At the very back of a servo motor, a cap protects the encoder from coolant and carries its 12-pin socket on one side. It seats on a shoulder, the datum, round a fixed nose that is 76 mm across for 5.4 mm, then 75 mm with a 1.5 mm O-ring up to 9 mm, and has six countersinks 3.3 mm from the shoulder, at -54, -14, 66, 106, 186 and 226° from the socket, for drawing the cap home. Inside, the encoder's clamps need 55 mm diameter up to 16 mm, its 38 mm body ends at 41 mm, and its leads loop up to 61 mm; the socket has a 25.4 mm flange, M2.5 screws 19.8 mm apart and a 20 mm body hole. The cap bears only the plug and cable, comes off for encoder changes, and is needed 3,000 times a year.

The cap has to seal, come off easily and hold a socket on a round body. A380 die casting gives the closed shape with walls of about 3.5 mm, and only the mouth, socket seat and holes are machined.

- **Mouth:** bored 76 mm, then 75 mm, to match the nose. The O-ring runs on the smaller bore and passes the M4 holes without touching them.
- **Fixing:** six M4 threads lie 3.5 mm from the shoulder, 0.2 mm behind the countersinks. Cone-point screws therefore bear on the rear flanks and pull the cap onto its shoulder. The 88 mm collar gives them 6 mm of wall.
- **Length:** 66 mm, with the inside ending at 62.5 mm, clear of the leads.
- **Socket:** a 26 mm wide boss is milled flat at radius 33 mm, with the socket's middle at 50.5 mm, behind the encoder's body. The boss leaves metal under the M2.5 holes.
- **Fins:** eleven long and three short ones add cooling surface.

The model, in build123d:

```python
"""End cover."""

from math import cos, hypot, radians, sin, tan
from build123d import *

STOCK = 0.6
LEAD = 0.5  # lead-in chamfer
PITCH = {2.5: 0.45, 3: 0.5, 4: 0.7, 5: 0.8, 6: 1, 8: 1.25, 12: 1.75}
FINS = 12
NOSE_D, NOSE_L, NOSE_SEAL_D, NOSE_PILOT_L = 76, 9, 75, 5.4  # the O-ring is smaller than the pilot and passes the tapped holes freely
END_L = 66
COLLAR_D = 88
COLLAR_L = 6.5
COLLAR_END_D = 84
COLLAR_END = 12.5
END_D = 64
END_TIP_D = 57
END_BOSS_W, END_FIN_FROM, END_SEAT_R, END_SEAT_FROM, END_SOCKET_Z, SHORT_FIN_PITCH = 26, 33, 33, 36, 50.5, 8
COLLAR_SCREW_Z = 3.5
COLLAR_SCREW_TURNS = [first + 120 * k for first in (-14, -54) for k in range(3)]  # from the socket
SOCKET_PITCH = 19.8
SOCKET_HOLE_D = 20
SOCKET_TAP = 5.5


def polar(radius, angle):
    return radius * cos(radians(angle)), radius * sin(radians(angle))


def square_of(pitch):
    return [(sx * pitch / 2, sy * pitch / 2) for sx, sy in ((1, 1), (-1, 1), (-1, -1), (1, -1))]


def outline(points, plane=Plane.XZ):
    """A sketch through the points; a third number rounds that corner."""
    area = sum(a[0] * b[1] - b[0] * a[1] for a, b in zip(points, points[1:] + points[:1]))
    with BuildSketch(plane) as sketch:
        Polygon(*[p[:2] for p in (points if area > 0 else points[::-1])], align=None)
        for radius in sorted({p[2] for p in points if len(p) > 2}):
            corners = [p for p in points if p[2:] == (radius,)]
            fillet([v for v in sketch.vertices() if any(hypot(v.X - p[0], v.Y - p[1]) < 1e-4 for p in corners)], radius)
    return sketch.sketch


def inside(contour):
    """What the lathe takes out of a bore."""
    return outline(contour + [(0, contour[-1][1]), (0, contour[0][1])])


def rib(foot, tip):
    """A drafted radial rib between two levels (z, inner radius, outer radius, width)."""
    with BuildPart() as part:
        for z, inner, outer, width in (foot, tip):
            with BuildSketch(Plane.XY.offset(z)):
                with Locations(((inner + outer) / 2, 0)):
                    Rectangle(outer - inner, width)
        loft(ruled=True)
    return part.part


def tap_drill_depth(size, depth):
    return depth + 2 * PITCH[size]


def tapped(size, depth):
    """A blind tapped hole that goes down from z = 0."""
    core, bottom = (size - PITCH[size]) / 2, tap_drill_depth(size, depth)
    with BuildPart() as part:
        revolve(outline([(0, 0), (size / 2, 0), (size / 2, -depth), (core, -depth), (core, -bottom), (0, -bottom - core * tan(radians(20)))]), Axis.Z)
    return part.part


def facing(angle, radius, z):
    """A plane on the side of a round piece; its normal points outward and its x along the axis."""
    return Plane(origin=(*polar(radius, angle), z), x_dir=(0, 0, 1), z_dir=(*polar(1, angle), 0))


END_BORE = [(45, 0), (NOSE_D / 2 + LEAD, 0), (NOSE_D / 2, 1), (NOSE_D / 2, NOSE_PILOT_L + 0.3), (NOSE_SEAL_D / 2, NOSE_PILOT_L + 1.4),
            (NOSE_SEAL_D / 2, NOSE_L + 0.1), (27.5, NOSE_L + 0.1)]


def end_cover_casting():
    """The socket's boss lies on the x axis."""
    root = COLLAR_END - 0.5
    with BuildPart() as part:
        revolve(outline([(COLLAR_D / 2, -STOCK), (COLLAR_D / 2 - 0.3, COLLAR_L), (COLLAR_END_D / 2, COLLAR_END), (END_D / 2, COLLAR_END, 1),
                         (END_TIP_D / 2, END_L, 4), (0, END_L), (0, -STOCK)]), Axis.Z)
        with PolarLocations(0, FINS - 1, END_FIN_FROM, 360 - 2 * END_FIN_FROM, endpoint=True):
            add(rib((root, 26, COLLAR_END_D / 2 - 0.1, 3.4), (END_L - 4.5, 26, END_TIP_D / 2 + 0.5, 1.5)))
        add(rib((root, 18, END_SEAT_R + 1.4, END_BOSS_W + 1.2), (END_L - 0.5, 18, END_SEAT_R + 0.5, END_BOSS_W)))
        with GridLocations(0, SHORT_FIN_PITCH, 1, 3):
            add(rib((root, 32, COLLAR_END_D / 2 - 1.2, 2.8), (31, 32, END_SEAT_R + 0.9, 1.6)))
        revolve(outline([(0, -STOCK), (37.5, -STOCK), (37, NOSE_L - STOCK), (28.8, NOSE_L - STOCK, 1), (25.3, END_L - 3.5, 1.5), (0, END_L - 3.5)]), Axis.Z, mode=Mode.SUBTRACT)
    return part.part


with BuildPart() as part:
    add(end_cover_casting())
    revolve(inside([(45, -2)] + END_BORE), Axis.Z, mode=Mode.SUBTRACT)
    with Locations(facing(0, END_SEAT_R, END_SEAT_FROM)):
        Box(END_L, END_BOSS_W + 2, 3, align=(Align.MIN, Align.CENTER, Align.MIN), mode=Mode.SUBTRACT)
    with Locations(facing(0, END_SEAT_R, END_SOCKET_Z)):
        Cylinder(SOCKET_HOLE_D / 2, 24, mode=Mode.SUBTRACT)
        with Locations(*square_of(SOCKET_PITCH)):
            add(tapped(2.5, SOCKET_TAP), mode=Mode.SUBTRACT)
    with Locations(*[facing(turn, COLLAR_D / 2, COLLAR_SCREW_Z) for turn in COLLAR_SCREW_TURNS]):
        Cylinder(4 / 2, 16, mode=Mode.SUBTRACT)

result = part.part
```
